The side skins of our cabinet are large flat sheets of 1.2 mm steel, 892 mm long and 1,876 high, and they flex and drum when touched. Each gets three identical horizontal ribs on its inside, 580 mm apart. Please design the rib.

- Between the bends at its ends, the skin's inner face is flat for 885 mm.
- At the ribs' heights, frame members stand 15.8 mm behind that face; the rib must not touch them.
- The lowest rib of each skin also carries an M6 earth stud at its middle, pointing into the cabinet. The stud is welded on by a flange 14 mm in diameter.

There is no load beyond handling and people leaning on the cabinet. We need 6,000 a year.

Stiffness has to come from depth, and there are 15.8 mm of it. A hat section 12 mm deep leaves 3.8 mm to the frame. In 1.2 mm sheet, with a 50 mm crown, it has a second moment of about 2,840 mm⁴. The 580 mm strip of skin that it supports has 580 × 1.2³ / 12 = 84 mm⁴, so the rib is some 34 times as stiff.

Two 15 mm brims lie on the skin and take the spot welds. The crown is flat for 45 mm, ample for the earth stud's 14 mm flange, so the same rib serves all three heights.

At 860 mm long it ends about 13 mm short of the skin's bends at each end.

The material is DC01, like the skin: it bends and spot-welds easily, and both are powder coated after welding. The blank is a plain laser-cut strip with four bends. At 6,000 a year I don't buy a set of forming rolls for it.

CAD program (build123d, mm):

```python
"""Side stiffener."""

import math
from build123d import *

SIDE_T = 1.2
SIDE_RIB_L = 860
SIDE_RIB_D = 12
HAT_CROWN, HAT_BRIM = 50, 15


def strip(start, heading, steps, t):
    """Section of sheet t thick, left of a line of flats (lengths) and bends (angle, inside radius)."""
    at, way = Vector(*start), Vector(1, 0).rotate(Axis.Z, heading)
    left = way.rotate(Axis.Z, 90)
    edges = [Edge.make_line(at, at + left * t)]
    for step in steps:
        if isinstance(step, tuple):
            angle, r = step
            centre = at + left * (r + t if angle > 0 else -r)
            for arm in (at - centre, at + left * t - centre):
                edges.append(Edge.make_three_point_arc(*(centre + arm.rotate(Axis.Z, angle * f) for f in (0, 0.5, 1))))
            at, way, left = centre + (at - centre).rotate(Axis.Z, angle), way.rotate(Axis.Z, angle), left.rotate(Axis.Z, angle)
        else:
            edges += [Edge.make_line(p, p + way * step) for p in (at, at + left * t)]
            at += way * step
    section = Face(Wire([*edges, Edge.make_line(at, at + left * t)]))
    return section if section.normal_at().Z > 0 else -section


def folded(corners, t, radius=None):
    """Section of sheet t thick, left of the line through the corners; the inside radius is t, the one given, or a corner's third number."""
    legs = [Vector(*b[:2]) - Vector(*a[:2]) for a, b in zip(corners, corners[1:])]
    steps, used = [], 0
    for corner, a, b in zip(corners[1:], legs, legs[1:]):
        turn, r = math.atan2(a.cross(b).Z, a.dot(b)), (*corner, radius or t)[2]
        setback = (r + t if turn > 0 else r) * math.tan(abs(turn) / 2)
        steps += [a.length - used - setback, (math.degrees(turn), r)]
        used = setback
    return strip(corners[0], math.degrees(math.atan2(legs[0].Y, legs[0].X)), [*steps, legs[-1].length - used], t)


def hat(crown, brim, depth, t, radius=None):
    """A hat section with its brims on v = 0 and its crown toward +v; outside sizes."""
    inner, outer = crown / 2 - t, crown / 2 + brim
    return folded([(-outer, 0), (-inner, 0), (-inner, depth - t), (inner, depth - t), (inner, 0), (outer, 0)], t, radius)


with BuildPart() as rib:
    extrude(Plane.YZ * hat(HAT_CROWN, HAT_BRIM, SIDE_RIB_D, SIDE_T), SIDE_RIB_L / 2, both=True)

result = rib.part
```
